A crankshaft bearing needs 2.8 million of these rolling elements a year, 14 to a bearing. Each runs between a 43.96 mm inner raceway and a 64 mm outer raceway on the same axis, with 0.02 mm of total play between them, and is guided endwise by two flat ribs 11.04 mm apart, where it needs about 0.04 mm of play. From each rib's face, a grinding relief takes up the first 0.52 mm of the raceway. The worst load on one element is 17.9 kN, at rest and square to its axis, and the ribs push on its ends with about 180 N. It spins at up to about 21,000 rpm in a plastic cage, in engine oil at 100 °C.

The raceways and ribs leave room for a cylinder 10 mm in diameter and 11 mm long. What remains to settle is its ends and its steel.

Under 17.9 kN on about 10 mm of contact, the pressure at the inner raceway is 190 × √(1,790 × (1/5 + 1/21.98)) ≈ 3,980 MPa. That is only just within the 4,000 MPa that ISO 76 allows a roller at rest, and it needs through-hardened bearing steel, 100Cr6.

A plain cylinder would press hardest at the ends of its contact line. The last 2 mm at each end therefore drops by 0.01 mm, leaving a straight middle of 7 mm. These end zones are plain cones, simpler to grind than a curved crown but with a slight edge where they meet the middle. The corners are rounded 0.5 mm, so the straight side starts where the raceway's relief ends. The ends are flat, to run against the ribs.

At 2.8 million a year the blanks are cold-headed from wire, with the corners formed in the die, then tumbled, hardened and ground all over. There is no undercut for the die to release.

The model, in CadQuery:

```python
"""Roller. A straight middle, crowned end zones and flat ends."""

import cadquery as cq

ROLLER_D = 10
ROLLER_L = 11
ROLLER_CORNER = 0.5
CROWN, CROWN_L = 0.01, 2  # drop and length of a roller's end zones

r, end = ROLLER_D / 2, ROLLER_L / 2
roller = (
    cq.Workplane("XZ")
    .polyline([
        (0, -end),
        (r - CROWN, -end),
        (r, CROWN_L - end),
        (r, end - CROWN_L),
        (r - CROWN, end),
        (0, end),
    ])
    .close()
    .revolve(360, (0, 0), (0, 1))
    .faces("|Z")
    .edges()
    .fillet(ROLLER_CORNER)
)

result = roller
```
